Two webbing hangers carry a device on the left leg, and they need something to be sewn to at the waist belt. Measure from the middle of the belt's left side.

The belt is 50 mm wide and lies flat for only 40 mm there; in front and behind it curves round the body. The hangers are 38 mm wide and come up from below. They end 38 mm under the belt's middle line, centred about 58 mm forward and 43 mm to the rear. The front one leans 6 degrees forward, the rear one about 21 degrees back. Together they may jerk with 100 N. It lies between belt and clothing, against the hip, and must bend with it. Five a year, sewn in-house.

The hangers stand about 100 mm apart, but the belt is flat for only 40. A T with a 38 mm neck would fit on that flat stretch, but its wings wouldn't carry the hangers. The front one would pull 39 mm outside the neck's edge (58 - 19) and the rear one 24 mm (43 - 19), and fabric takes tension but hardly any bending, so both wings would fold down and the device would sink.

I therefore cut a plain rectangle from 2 mm fabric, 156 x 85 mm, and sew it to the belt along its whole length. Flat fabric bends round the hip together with the belt, so it needs no flat stretch. The model shows it flat, as it is cut.

It runs from 84 mm in front to 72 mm behind, which is long enough for both hangers with their lean. It reaches from 62 mm below the belt's middle, so each hanger has 24 mm of overlap for stitching, to 23 mm above it, which is 2 mm below the belt's upper edge.

The lowest 37 mm hang free under the belt and can follow the hip. All corners are rounded, since they lie against the body.

Two ends of the belt's shoulder braces are sewn to its inside as well, one about 30 to 70 mm behind the middle and one from about 72 mm in front. This piece goes on first, and I ask the braces' designer to have those ends sewn over it, through all layers.

The model, in CadQuery:

```python
"""Hip yoke."""

import cadquery as cq

WAIST_W = 50
YOKE_T = 2
YOKE_SPAN = (-84, 72)
YOKE_DROP = (WAIST_W / 2 - 2, -62)  # from the belt's middle; it is sewn to the belt along its whole length

(front, rear), (top, bottom) = YOKE_SPAN, YOKE_DROP

yoke = (
    cq.Workplane("XY")
    .box(rear - front, top - bottom, YOKE_T, centered=False)
    .translate((front, bottom, 0))
    .edges("|Z and <Y").fillet(5)
    .edges("|Z and >Y").fillet(8)
)

result = yoke
```
